- Front wall of a desktop robot's base. It holds the cooling fan and ties the two sides together.
- Datum: worktop z = 0, middle of the wall y = 0.
- Fits between the tray's side walls, 128 mm apart inside. The tray's floor is 3 mm thick, ends 3 mm behind this part's outer face and meets the side walls in a 3 mm inner radius.
- Tray walls and side covers are screwed to it with M3, 9 mm behind its outer face: the tray at z = 32, the covers at z = 52 and 72.
- The deck's underside is at z = 85, with foam that seals at 1.4 mm.
- Fan: 40 x 40 mm, 37 mm throat, four M3 on a 32 mm square, centred at z = 40. A filter sits outside.
- Spills run down it, and water inside must be able to drain out at the floor's end.
- 600 a year.

Wall and side fixings come from one piece of 1.5 mm 5052: a laser-cut blank with a 15 mm flange bent back on each side. Each flange takes three clinch nuts, so the covers come off without anyone reaching inside.

Over the flanges it is 127.4 mm wide, which leaves 0.3 mm a side in the tray for powder coat and bend scatter. The flanges stop at z = 7, because the tray's inner bend reaches up to 6. Between them a 118.4 mm wide foot runs on down to z = 0.4. It hides the end of the floor and leaves a slit for draining. The top edge is at 83.6, where the foam is squeezed to 1.4 mm.

Seven slots, 3 mm wide at 5 mm pitch, follow the fan's round throat. They are 22 to 37 mm long, which keeps metal round the four screw holes.

The part in CadQuery (millimetres):

```python
"""Front panel: x runs across from its middle, y up from the worktop (the brief's z), and z inward from its outer face."""

import cadquery as cq

PLATE, SHEET = 3, 1.5  # on the brake each is bent at an inner radius of one thickness
M3_CLEAR = 3.4
CLINCH_M3 = 4.2
BASE_L = 170
BASE_W = 134
BASE_H = 90
DECK_T = 5
DECK_Z = BASE_H - DECK_T
SEAM = 0.4
FOAM_GAP = 1.4
WALL_TOP = DECK_Z - FOAM_GAP
CASE_SCREW_X, CASE_SCREW_Z = 76, (32, 52, 72)
END_GAP = 0.3  # on each side of an end panel in the tray, for the coat and the bends' scatter
END_W, END_FLANGE, END_FOOT = BASE_W - 2 * (PLATE + END_GAP), 15, 7  # return flanges
FAN_Z = 40
FAN_PITCH = 32
GRILLE_W, GRILLE_PITCH, GRILLE = 3, 5, (22, 31, 36, 37, 36, 31, 22)


def channel(width, height, t, length):
    """A U of sheet across X, open upward."""
    outer = (
        cq.Workplane("XY")
        .box(width, length, height, centered=(True, False, False))
        .edges("|Y and <Z")
        .fillet(2 * t)
    )
    inner = (
        cq.Workplane("XY", origin=(0, 0, t))
        .box(width - 2 * t, length, height, centered=(True, False, False))
        .edges("|Y and <Z")
        .fillet(t)
    )
    return outer.cut(inner)


def front_openings():
    openings = (
        cq.Workplane("XY", origin=(0, FAN_Z, 0))
        .rarray(FAN_PITCH, FAN_PITCH, 2, 2)
        .circle(M3_CLEAR / 2)
        .extrude(SHEET)
    )
    for k, length in enumerate(GRILLE):
        y = FAN_Z + (k - len(GRILLE) // 2) * GRILLE_PITCH
        openings = openings.union(
            cq.Workplane("XY", origin=(0, y, 0)).slot2D(length, GRILLE_W).extrude(SHEET)
        )
    return openings


openings = front_openings()

foot = cq.Workplane("XY", origin=(0, SEAM, 0)).box(
    END_W - 6 * SHEET, END_FOOT - SEAM, SHEET, centered=(True, False, False)
)
case_holes = (
    cq.Workplane("YZ")
    .pushPoints([(y, BASE_L / 2 - CASE_SCREW_X) for y in CASE_SCREW_Z])
    .circle(CLINCH_M3 / 2)
    .extrude(END_W, both=True)
)

result = (
    channel(END_W, END_FLANGE, SHEET, WALL_TOP - END_FOOT)
    .translate((0, END_FOOT, 0))
    .union(foot)
    .cut(openings)
    .cut(case_holes)
)
```
